A robot backs up to its charger, and a sprung contact presses on this piece. Two sit side by side on one plastic insulator, one for each pole.

Datum: the insulator's front face, at the middle of this contact's place.

- The insulator has 5.5 mm holes at 20 mm to either side, for M5 screws from behind.
- At the middle, a brass sleeve ends level with the insulator's face. An M5 screw through it clamps the charging lead, and must draw the sleeve tight against this piece.
- The robot's skin has its outer face 6 mm in front of the datum. The contact has to stand proud of it.
- The skin's opening reaches 20 mm up and down. It takes in both poles, and ends 35 mm from this contact's middle on the side away from the other pole.
- The other pole's middle is 90 mm away.
- The charger's contact head is 10 mm across and lands within ±20 mm sideways and ±8 mm in height.
- 15 A at 48 V, docking many times a day, 200 pieces a year.

The charger's head can reach 25 mm sideways and 13 mm up or down from the middle. A face of 60 x 30 mm covers that with 5 and 2 mm to spare. It also leaves 30 mm between the poles, and 5 mm to the edge of the skin's opening above, below and at the outer end.

The plate is 8 mm thick, so it stands 2 mm proud of the skin. That thickness also gives the M5 screws up to ten turns of thread, and nothing needs to stand on the contact face.

I saw it from copper busbar, drill and tap three holes in a row, and tumble off the burrs. The outer two hold it to the insulator. The middle one is the terminal, where the screw pulls the brass sleeve straight against the copper, so no plastic lies in the current's path.

At 15 A the section is hardly loaded: about 0.08 A/mm² at a hole. Nickel plating keeps the face from tarnishing.

The part in CadQuery (millimetres):

```python
"""Charge plate."""

import cadquery as cq

CHARGE_PLATE_SCREW_Y = 20
CHARGE_PLATE_T = 8


contact = (
    cq.Workplane("YZ")
    .rect(60, 30)
    .extrude(CHARGE_PLATE_T)
    .pushPoints([(s * CHARGE_PLATE_SCREW_Y, 0) for s in (-1, 0, 1)])
    .circle(5 / 2)
    .cutThruAll()
)

result = contact
```
